Joins one landing leg to the underside of a spraying drone's frame. Datum: the leg's axis at the plate's underside; x along the aircraft toward the foot, y outward, z up.

- Leg: upright tube, 25 mm outside, 22 inside, straight down to z = -63, with a 4.5 mm cross hole along y at z = -29.
- Frame: 3 mm plate. M5 threads in the posts above it at x = ±21, y = 6; M5 clearance holes in the plate at x = ±17, y = -22.
- Load: 490 N upward at the foot in a hard landing. The foot stands 196 mm along x and 136 mm outward from the axis.
- The leg must come off with hand tools.
- Wet, with spray residue.
- 240 needed a year.

The foot stands well to the side of the socket, so bending decides the shape: 96 N m along the aircraft and 67 N m across it. I mill flange and sleeve in one piece from 6061-T6, which leaves no weld to soften the metal.

The flange is 54 x 45.5 mm and 5 thick, and takes all four M5 screws. Levering about its edges, the worst screw sees about 1.8 kN, or 125 MPa on 14.2 mm².

The sleeve is 32 mm outside and ends 47 mm below the plate, so it grips 42 mm of tube and stops 16 mm short of the bend. Its bore is 25.2 mm with a small lead-in, and the tube stops against the flange. A 22 mm hole through the flange matches the tube's inside. One M4 cross bolt keeps the leg in; the bore carries the bending.

The model, in OpenSCAD:

```openscad
// Leg socket.

$fn = 96;

// ISO 273 medium
CLEAR_4 = 4.5;
CLEAR_5 = 5.5;
LEAD_IN = 0.5;
BOND = 0.1;
LEG_D = 25;
LEG_WALL = 1.5;
LEG_FLANGE_T = 5;
LEG_SOCKET_D = 32;
LEG_SOCKET_LEN = 47;
LEG_BOLT_DROP = 29;
LEG_SCREWS = [for (x = [-21, 21]) [x, 6]];
LEG_BOLTS = [for (x = [-17, 17]) [x, -22]];

bore = LEG_D + 2 * BOND;
eps = 0.01;

// A block between limits, its upright edges rounded.
module block(xs, ys, zs, r) {
    translate([0, 0, zs[0]])
        linear_extrude(zs[1] - zs[0])
            offset(r) offset(delta = -r)
                translate([xs[0], ys[0]])
                    square([xs[1] - xs[0], ys[1] - ys[0]]);
}

module leg_bore() {
    rotate_extrude()
        polygon([
            [0, eps],
            [LEG_D / 2 - LEG_WALL, eps],
            [LEG_D / 2 - LEG_WALL, -LEG_FLANGE_T],
            [bore / 2, -LEG_FLANGE_T],
            [bore / 2, LEAD_IN - LEG_SOCKET_LEN],
            [bore / 2 + LEAD_IN + eps, -LEG_SOCKET_LEN - eps],
            [0, -LEG_SOCKET_LEN - eps]
        ]);
}

module leg_socket_holes() {
    for (p = concat(LEG_SCREWS, LEG_BOLTS))
        translate([p[0], p[1], -LEG_FLANGE_T - eps])
            cylinder(d = CLEAR_5, h = LEG_FLANGE_T + 2 * eps);

    translate([0, LEG_SOCKET_D / 2 + eps, -LEG_BOLT_DROP])
        rotate([90, 0, 0])
            cylinder(d = CLEAR_4, h = LEG_SOCKET_D + 2 * eps);
}

difference() {
    union() {
        block([-27, 27], [-29, LEG_SOCKET_D / 2 + 0.5], [-LEG_FLANGE_T, 0], 8);
        translate([0, 0, -LEG_SOCKET_LEN])
            cylinder(d = LEG_SOCKET_D, h = LEG_SOCKET_LEN);
    }
    leg_bore();
    leg_socket_holes();
}
```
